- Closes the service opening behind a robot's swivel motor and carries the gas hose.
- The wall round the opening is a cylinder of 126 mm radius. Datum: its middle line, at the height of the lower screws.
- Opening: 112 mm wide, from 6 to 120 mm high.
- Four M4 threads: 31.5° to either side, at heights 0 and 126 mm.
- The hose snaps in by a rubber grommet, made for a 22 mm hole in a wall up to 2 mm thick. It sits 98 mm high, 7° to the left seen from behind.
- Spatter falls on it, and hands touch its edges when the robot is carried.
- It comes off for belt service. 300 a year.

The wall is round, so a flat plate would gape at the sides. I cut the blank by laser from 5052 sheet, 1.52 mm thick, and roll it to 126 mm inside. This alloy rolls without cracking, no press tool is needed, and the grommet finds the thin edge it wants.

The cover spans 35° to either side and 142 mm in height. It so laps the opening by 8.6° at each side and leaves about 8 mm from each screw's centre to the edge. Its corners are rounded by 4 mm, and the rolled cover is tumbled so that no edge cuts a hand.

The screw holes are 4.5 mm, enough for the small error of rolling. The hose hole is cut at 22 mm, to one side, where the grommet seals it.

CAD program (build123d, mm):

```python
"""Rear cover. z runs up the axis of the wall's cylinder, and the lower screws, the brief's height 0, lie at z = 160; the cover's middle faces +x."""

import math
from collections import namedtuple
from functools import cache
from build123d import *

SHEET = 1.52
CLEAR = {3: 3.4, 4: 4.5, 5: 5.5, 6: 6.6, 8: 9}
REAR_R = 126
REAR_COVER_Z, REAR_COVER_ANGLE, REAR_SCREW_ANGLE, REAR_SCREW_Z = (152, 294), 35, 31.5, (160, 286)
HOSE_ANGLE = 173
HOSE_Z = 258
HOSE_D = 22


def polar(r, degrees, centre=(0, 0)):
    return centre[0] + r * math.cos(math.radians(degrees)), centre[1] + r * math.sin(math.radians(degrees))


def frame(at, out, x=None):
    """A place whose z points along out."""
    out = Vector(out).normalized()
    return Plane(at, Vector(x) if x else Vector(1, 0, 0) if abs(out.X) < 1e-6 else Vector(0, 1, 0) if abs(out.Y) < 1e-6 else Vector(0, 0, 1), out).location


def radial(r, z, angle=0):
    """A place on a round face about z, looking outward."""
    return frame((*polar(r, angle), z), (*polar(1, angle), 0), (*polar(1, angle + 90), 0))


def joined(marks):
    """A face from corners (one point) and arcs (three points), with lines between them."""
    edges = []
    for m, after in zip(marks, marks[1:] + marks[:1]):
        if len(m) == 3:
            edges.append(Edge.make_three_point_arc(*m))
        if (Vector(m[-1]) - Vector(after[0])).length > 1e-6:
            edges.append(Edge.make_line(m[-1], after[0]))
    face = Face(Wire(edges))
    return face if face.normal_at().Z > 0 else -face


def disc(d, x=0, y=0):
    return Face(Wire.make_circle(d / 2, Plane((x, y, 0))))


def sector(r0, r1, a0, a1):
    return joined([tuple(polar(r1, a) for a in (a0, (a0 + a1) / 2, a1)), tuple(polar(r0, a) for a in (a1, (a0 + a1) / 2, a0))])


def prism(face, a, b, axis="Z", draft=0, edge=0):
    """The face drawn from a to b along an axis; it narrows toward b by draft, and its rim at b is rounded by edge."""
    plane = {"Z": Plane.XY.offset(a), "Y": Plane.XZ.offset(-a), "X": Plane.YZ.offset(a)}[axis]
    along = {"X": Vector(1, 0, 0), "Y": Vector(0, 1, 0), "Z": Vector(0, 0, 1)}[axis] * math.copysign(1, b - a)
    face = plane.location * face
    face = face if face.normal_at().dot(along) > 0 else -face
    solid = Solid.extrude_taper(face, along * abs(b - a), draft) if draft else Solid.extrude(face, along * abs(b - a))
    return solid.fillet(edge, solid.faces().sort_by(Axis((0, 0, 0), along))[-1].edges()) if edge else solid


def post(d, a, b, place=Location()):
    return place * prism(disc(d), a, b)


SIDES = (-1, 1)
REAR_SCREWS = [(180 + s * REAR_SCREW_ANGLE, z) for s in SIDES for z in REAR_SCREW_Z]
Rolled = namedtuple("Rolled", "r angle ends holes")
COVER_CORNER = 4
REAR_COVER = Rolled(REAR_R, REAR_COVER_ANGLE, REAR_COVER_Z, [*[(CLEAR[4], a - 180, z) for a, z in REAR_SCREWS], (HOSE_D, HOSE_ANGLE - 180, HOSE_Z)])


def rolled(cover):
    with BuildPart() as p:
        extrude(Pos(0, 0, cover.ends[0]) * sector(cover.r, cover.r + SHEET, -cover.angle, cover.angle), cover.ends[1] - cover.ends[0])
        fillet([e for e in p.edges() if abs(e.length - SHEET) < 1e-3], COVER_CORNER)
        add([post(d, -3, 3, radial(cover.r, z, a)) for d, a, z in cover.holes], mode=Mode.SUBTRACT)
    return p.part


@cache
def make_rear_cover():
    return rolled(REAR_COVER)


result = make_rear_cover()
```
